When a cart robot drives onto its dock, a fixed flat pad slides in under each of its two charge contacts from the front, and slides out the same way when the cart leaves. Each contact is held against a flat insulating face by two M3 threads 8 mm apart, fore and aft; the pad's top passes 9 mm below that face, give or take 1 mm, and comes to rest under a point 35 mm behind the middle of the threads. The lead that takes the current on is soldered to the contact's front end, ahead of the screws. The contact must press on the pad with 3 to 12 N, carry 5 A at 29.4 V and stay bright in a dusty corridor, and 200 a year are needed.

One sprung strip can be both conductor and spring. Phosphor bronze, 14 x 0.5 mm, carries 5 A at 0.7 A/mm².

From its flat the leaf falls at 25° for 26 mm, a ramp that an arriving pad rides under. It then turns up at 30°, so that the pad can slide out again without catching an edge. Its lowest point hangs 11.2 mm below the mounting face and 35 mm behind the screws.

A pad at 9 mm lifts it by 2.2 mm. With 3.3 N/mm that gives 7 N; the 1 mm either way gives 4 to 11 N. The highest pad stresses the root to about 430 MPa, so the strip must be bought spring-hard. The bends have a 2 mm radius, four times the thickness.

It is laser-cut, bent twice and nickel plated.

CAD program (build123d, mm):

```python
"""Charge contact, drawn upside down: z = 0 is the face that it is held against, +z points down on the cart and +x to its rear. The origin is midway between the two screws."""

from build123d import *

CLEAR = {2.5: 2.9, 3: 3.4, 4: 4.5, 5: 5.5, 6: 6.6, 8: 9}
CONTACT_W = 14
CONTACT_T = 0.5
CONTACT_BEND = 2
CONTACT_PITCH = 8
CONTACT_RUNS, CONTACT_FALL, CONTACT_RISE = (16, 26, 10), 25, 30


def bent_section(points, thickness, radius):
    """Sheet of one thickness along a middle line, with its bends."""
    with BuildSketch() as sketch:
        with BuildLine():
            FilletPolyline(*points, radius=radius + thickness / 2)
        trace(line_width=thickness)
    return sketch.sketch


def contact_line():
    points = [Vector(-CONTACT_RUNS[0] / 2 - 1, CONTACT_T / 2), Vector(CONTACT_RUNS[0] / 2 + 3, CONTACT_T / 2)]
    for run, angle in zip(CONTACT_RUNS[1:], (CONTACT_FALL, -CONTACT_RISE)):
        points.append(points[-1] + Vector(run, 0).rotate(Axis.Z, angle))
    return points


with BuildPart() as contact:
    extrude(Plane.XZ * bent_section(contact_line(), CONTACT_T, CONTACT_BEND), amount=CONTACT_W / 2, both=True)
    with GridLocations(CONTACT_PITCH, 0, 2, 1):
        Cylinder(CLEAR[3] / 2, 4 * CONTACT_T, mode=Mode.SUBTRACT)

result = contact.part
```
